A servo motor drives its machine through this spur pinion, which has 30 teeth of module 0.8 at 20° pressure angle. Measured forward from the shoulder that it is pressed against, the shaft seat is 11 mm across and 25 mm long with a 4 mm wide key standing 1.5 mm proud, and the machine's wheel, 15 mm wide, runs from 2 to 17 mm. The teeth pass 6 N m at peak, reversing, at up to 3,000 rpm, and the pinion must not wander off its shoulder; 2,000 a year.

Reversing load on small teeth wants a hard surface on a tough core, so the pinion is 42CrMo4, quenched and tempered, hobbed and then nitrided about 0.2 mm deep. Induction hardening would go right through teeth that are only 1.2 mm thick. At peak the tangential force is 6 / 0.012 = 500 N. Over the wheel's 15 mm, with a form factor of 0.36, the tooth root sees 500 / (15 × 0.8 × 0.36) = 116 MPa.

The teeth are 19 mm long, so they overlap the wheel by 2 mm at each side. The remaining 6 mm is a plain hub at the free end. Its 22 mm diameter equals the tooth root's, which lets the hob run out over it.

An M3 set screw in that hub, a quarter turn from the keyway, keeps the pinion at its shoulder without piercing a tooth. The keyway is 1.8 mm deep, clear of the key's top, and leaves 3.7 mm of steel under the teeth. Bore edges are chamfered 0.5 mm to start the press fit.

CAD program (CadQuery, mm):

```python
"""Pinion, built along z from its free end at z = 0; the shaft's shoulder is at z = 25."""

from math import acos, cos, degrees, radians, sin, tan
import cadquery as cq

LEAD_IN = 0.5
MODULE, TEETH, PRESSURE_ANGLE, BACKLASH = 0.8, 30, 20, 0.05
PINION_L = 25
PINION_HUB_D = 22
PINION_HUB_L = 6
PINION_D = MODULE * (TEETH + 2)
SET_SCREW_M = 3
SET_SCREW_AT = 3
PINION_BORE, PINION_KEYWAY = 11, 1.8  # H7 on k6
PINION_KEY = (4, 18, 2.5)


def turned(point, angle):
    """A point turned about the origin; a corner radius behind it is kept."""
    x, y, *radius = point
    c, s = cos(radians(angle)), sin(radians(angle))
    return (x * c - y * s, x * s + y * c, *radius)


def tooth_flank():
    """Points on the involute, from the base circle to the tip of the tooth on x."""
    pitch_r = MODULE * TEETH / 2
    base_r = pitch_r * cos(radians(PRESSURE_ANGLE))

    def unwound(r):
        return degrees(tan(acos(base_r / r)) - acos(base_r / r))

    half = 90 / TEETH - degrees(BACKLASH / 2 / pitch_r) + unwound(pitch_r)
    radii = [base_r + (PINION_D / 2 - base_r) * k / 5 for k in range(6)]
    return [turned((r, 0), unwound(r) - half) for r in radii]


flank = tooth_flank()
far_flank = [(x, -y) for x, y in reversed(flank)]
foot = (MODULE * (TEETH / 2 - 1.5), flank[0][1] - 0.1 * MODULE)
tooth = (
    cq.Workplane("XY", origin=(0, 0, PINION_HUB_L))
    .moveTo(*foot)
    .lineTo(*flank[0])
    .spline(flank[1:], includeCurrent=True)
    .threePointArc((PINION_D / 2, 0), far_flank[0])
    .spline(far_flank[1:], includeCurrent=True)
    .lineTo(foot[0], -foot[1])
    .close()
    .extrude(PINION_L - PINION_HUB_L)
)
teeth = (
    cq.Workplane("XY")
    .polarArray(0, 0, 360, TEETH)
    .eachpoint(lambda loc: tooth.val().moved(loc))
)

pinion = (
    cq.Workplane("XY")
    .circle(PINION_HUB_D / 2)
    .circle(PINION_BORE / 2)
    .extrude(PINION_L)
    .faces("<Z")
    .edges()
    .chamfer(LEAD_IN)
    .faces(">Z")
    .edges(cq.selectors.RadiusNthSelector(0))
    .chamfer(LEAD_IN)
    .union(teeth)
)

# Keyway
keyway = cq.Workplane("XY").box(
    PINION_BORE / 2 + PINION_KEYWAY, PINION_KEY[0], PINION_L, centered=(False, True, False)
)
# Set screw hole, from the bore out through the hub on +y
set_screw_hole = (
    cq.Workplane("XZ", origin=(0, 0, SET_SCREW_AT))
    .circle(SET_SCREW_M / 2)
    .extrude(-PINION_HUB_D)
)

result = pinion.cut(keyway).cut(set_screw_hole)
```
